A QSFP+ plug is held by two spring flaps of its cage, one on each side. This part lifts both when a tab is pulled, then draws the plug out. Datum: x rearward from the cage's mouth, z up from the nose's underside.

- Flaps catch shell shoulders at x = -18.6 and must be lifted beyond y = ±8.7; the nose is 18.35 wide.
- Side grooves: z = 2.1 to 6.4, inner wall y = ±8.4, deepened to ±7.45 at x = -18.6 to -10.4.
- Openings ahead of the shoulders: z = 3.1 to 5.4, to x = -22.45. Beyond, the shell's wall has its inner face at y = ±8.4.
- Stop slots in the groove floor: x = 7.5 to 16.3, down to z = 0.5.
- Return springs push forward from x = 11.16, at y = ±7.5, z = 3.3.
- Shell behind x = 10.3 is 16.8 wide above z = 6.4, with its top at z = 9.8; the plastic pull tab joins above it, below z = 11.9.
- Travel 1.8; pull up to 30 N.
- 50,000 a year.

Both flaps must lift together, so I join two arms with a bridge over the shell, in one piece. It is 0.46 mm stainless 304, quarter-hard, from a progressive die: cams and lugs are formed flat, then the sides are folded down.

The arms are 4.0 mm high, with 0.15 mm play above and below. Ahead they narrow to 1.5 mm fingers that pass the shoulders. At 15 N each that is 15/(1.5 x 0.46) = 22 MPa in plain tension. The 0.95 mm step inward adds 15 x 0.95/(1.5 x 0.46²/6) = 269 MPa in bending, 291 MPa in all. Annealed 304 yields at about 205 MPa and would not do; quarter-hard strip yields at about 515 MPa and still takes the 0.5 mm bends.

Each arm steps in 0.95 mm behind the shoulder and out again as a 40° cam. Its crest stands at y = 9.1, which lifts the flap 0.4 mm past the shoulder and stays inside the nose's width. The flap can press the arm in by 0.24 mm, until it bears on the wall at y = 7.45; that still leaves 0.16 mm. The tips turn in behind the shell's wall and are 3 mm long, so 0.7 mm is still behind it at full pull.

Teeth 7.0 mm long in the 8.8 mm slots give the 1.8 mm stroke. Lanced lugs meet the springs. Three slots in the bridge key the pull tab.

The model, in FreeCAD:

```python
"""QSFP slider."""

import FreeCAD as App
import Part
from FreeCAD import Vector
from math import copysign, radians, tan

PLAY = 0.15
Q_W = 18.35
Q_H = 8.5
Q_TIP = -52.4
Q_STOP = Q_TIP + 4.2
Q_CATCH = Q_STOP + 29.6
Q_SPLIT = 6.4
Q_AXIS = Q_H / 2
Q_T = 0.46
Q_BEND_R = 0.5
CAM_ANGLE = 40
Q_SLIDER_W, Q_BRIDGE_X, Q_BRIDGE_TOP = 18.2, (11.3, 16.4), 11.3
Q_GUSSET = 0.75  # between the bridge and each arm
Q_ARM_H, Q_FINGER_H, Q_FINGER_X, Q_JOGGLE_X, Q_JOGGLE = 2 * (Q_SPLIT - PLAY - Q_AXIS), 1.5, -17.7, (-12.6, -14.4), 0.95
Q_CAM_FLAT = 1
Q_TUCK = 0.9
Q_TUCK_L = 3
Q_ARM_Y, Q_CAM_FOOT = (Q_SLIDER_W - Q_T) / 2, Q_CATCH - PLAY
Q_CAM_TOP = Q_CAM_FOOT - Q_JOGGLE / tan(radians(CAM_ANGLE))
Q_TUCK_X = Q_CAM_TOP - Q_CAM_FLAT - Q_TUCK / tan(radians(CAM_ANGLE))
Q_ARM = [(Q_BRIDGE_X[1], Q_ARM_Y), (Q_JOGGLE_X[0], Q_ARM_Y), (Q_JOGGLE_X[1], Q_ARM_Y - Q_JOGGLE), (Q_CAM_FOOT, Q_ARM_Y - Q_JOGGLE),
         (Q_CAM_TOP, Q_ARM_Y), (Q_CAM_TOP - Q_CAM_FLAT, Q_ARM_Y), (Q_TUCK_X, Q_ARM_Y - Q_TUCK), (Q_TUCK_X - Q_TUCK_L, Q_ARM_Y - Q_TUCK)]
Q_LANCE_X, Q_LUG_H, Q_LUG_Y, Q_LUG_Z, Q_RELIEF_X, Q_RELIEF_W = (10.2, 15), 1.2, 7, 3.6, (9.8, 11.4), 0.6
Q_TOOTH_X, Q_TOOTH_H, Q_TOOTH_LEAD = (7.5, 14.5), 1.6, (0.5, 0.8)  # its lead draws the lug onto the spring as the shell closes
Q_SPRING_X = Q_LANCE_X[0] + Q_BEND_R + Q_T
Q_LUG = [(Q_RELIEF_X[0], Q_ARM_Y), (Q_SPRING_X - Q_T / 2, Q_ARM_Y), (Q_SPRING_X - Q_T / 2, Q_LUG_Y)]
Q_RIVET_X = 14.6
Q_SLOTS, Q_SLOT_L, Q_SLOT_W = [(Q_RIVET_X, 4.1 * k) for k in (-1, 0, 1)], 2.6, 1.2


def across(width, centre=0):
    return centre - width / 2, centre + width / 2


def block(x, y, z):
    return Part.makeBox(x[1] - x[0], y[1] - y[0], z[1] - z[0], Vector(x[0], y[0], z[0]))


def side_profile(points, width):
    """An outline in x and z, extruded to both sides."""
    corners = [Vector(x, -width / 2, z) for x, z in points]
    return Part.Face(Part.makePolygon(corners + corners[:1])).extrude(Vector(0, width, 0))


def strip(line, thickness, radius, normal):
    """The section of a strip that is bent along a middle line, with this inside radius."""
    ways = [(b - a).normalize() for a, b in zip(line, line[1:])]
    normals = [normal.cross(way) for way in ways]
    middle = radius + thickness / 2

    def side(offset):
        """The two ends of one side, and the start, middle and end of each of its bends."""
        bends = []
        for i in range(1, len(ways)):
            u, v = ways[i - 1], ways[i]
            turn = copysign(1, u.cross(v).dot(normal))
            inward = (v - u).normalize()
            centre = line[i] + inward * (2 * middle / (u + v).Length)
            r = middle - turn * offset
            bends.append((centre - normals[i - 1] * (turn * r), centre - inward * r, centre - normals[i] * (turn * r)))
        return line[0] + normals[0] * offset, bends, line[-1] + normals[-1] * offset

    start, bends, end = side(thickness / 2)
    back_start, back_bends, back_end = side(-thickness / 2)
    back_bends = [(c, b, a) for a, b, c in reversed(back_bends)]
    edges = []
    at = back_start
    for first, arcs, last in ((start, bends, end), (back_end, back_bends, back_start)):
        edges.append(Part.LineSegment(at, first).toShape())
        at = first
        for a, b, c in arcs:
            edges.append(Part.LineSegment(at, a).toShape())
            edges.append(Part.Arc(a, b, c).toShape())
            at = c
        edges.append(Part.LineSegment(at, last).toShape())
        at = last
    return Part.Face(Part.Wire(edges))


def slot(x, y, z, height):
    r, half = Q_SLOT_W / 2, (Q_SLOT_L - Q_SLOT_W) / 2
    a, b = Vector(x + r, y - half, z), Vector(x + r, y + half, z)
    c, d = Vector(x - r, y + half, z), Vector(x - r, y - half, z)
    wire = Part.Wire([
        Part.LineSegment(a, b).toShape(),
        Part.Arc(b, Vector(x, y + half + r, z), c).toShape(),
        Part.LineSegment(c, d).toShape(),
        Part.Arc(d, Vector(x, y - half - r, z), a).toShape(),
    ])
    return Part.Face(wire).extrude(Vector(0, 0, height))


low, high = across(Q_ARM_H, Q_AXIS)
finger, tip, (front, rear) = across(Q_FINGER_H, Q_AXIS), Q_ARM[-1][0], Q_BRIDGE_X
deck = Q_BRIDGE_TOP - Q_T / 2

# One arm: its bent line, cut to its outline
outline = side_profile([(rear, low), (Q_TOOTH_X[1], low), (Q_TOOTH_X[1], low - Q_TOOTH_H), (Q_TOOTH_X[0] + Q_TOOTH_LEAD[0], low - Q_TOOTH_H),
                        (Q_TOOTH_X[0], low - Q_TOOTH_H + Q_TOOTH_LEAD[1]), (Q_TOOTH_X[0], low),
                        (Q_FINGER_X, low), (Q_FINGER_X, finger[0]), (tip, finger[0]), (tip, finger[1]), (Q_FINGER_X, finger[1]), (Q_FINGER_X, high),
                        (front - Q_GUSSET, high), (front, high + Q_GUSSET), (rear, high + Q_GUSSET)], 2 * Q_W)
arm_line = [Vector(x, y, 0) for x, y in Q_ARM]
arm = strip(arm_line, Q_T, Q_BEND_R, Vector(0, 0, 1)).extrude(Vector(0, 0, high + Q_GUSSET)).common(outline)

# The spring's lug is lanced inward
lug_line = [Vector(x, y, Q_LUG_Z - Q_LUG_H / 2) for x, y in Q_LUG]
lug = strip(lug_line, Q_T, Q_BEND_R, Vector(0, 0, 1)).extrude(Vector(0, 0, Q_LUG_H))
arm = (
    arm.cut(block(Q_LANCE_X, (0, Q_W), across(Q_LUG_H, Q_LUG_Z)))
    .cut(block(Q_RELIEF_X, (0, Q_W), across(Q_LUG_H + 2 * Q_RELIEF_W, Q_LUG_Z)))
    .fuse(lug)
    .removeSplitter()
)

bridge_line = [Vector(front, y, z) for y, z in ((-Q_ARM_Y, high), (-Q_ARM_Y, deck), (Q_ARM_Y, deck), (Q_ARM_Y, high))]
bridge = strip(bridge_line, Q_T, Q_BEND_R, Vector(1, 0, 0)).extrude(Vector(rear - front, 0, 0))
slots = [slot(x, y, deck - Q_T, 2 * Q_T) for x, y in Q_SLOTS]

result = bridge.fuse(arm).fuse(arm.mirror(Vector(0, 0, 0), Vector(0, 1, 0))).cut(slots).removeSplitter()
Part.show(result)
```
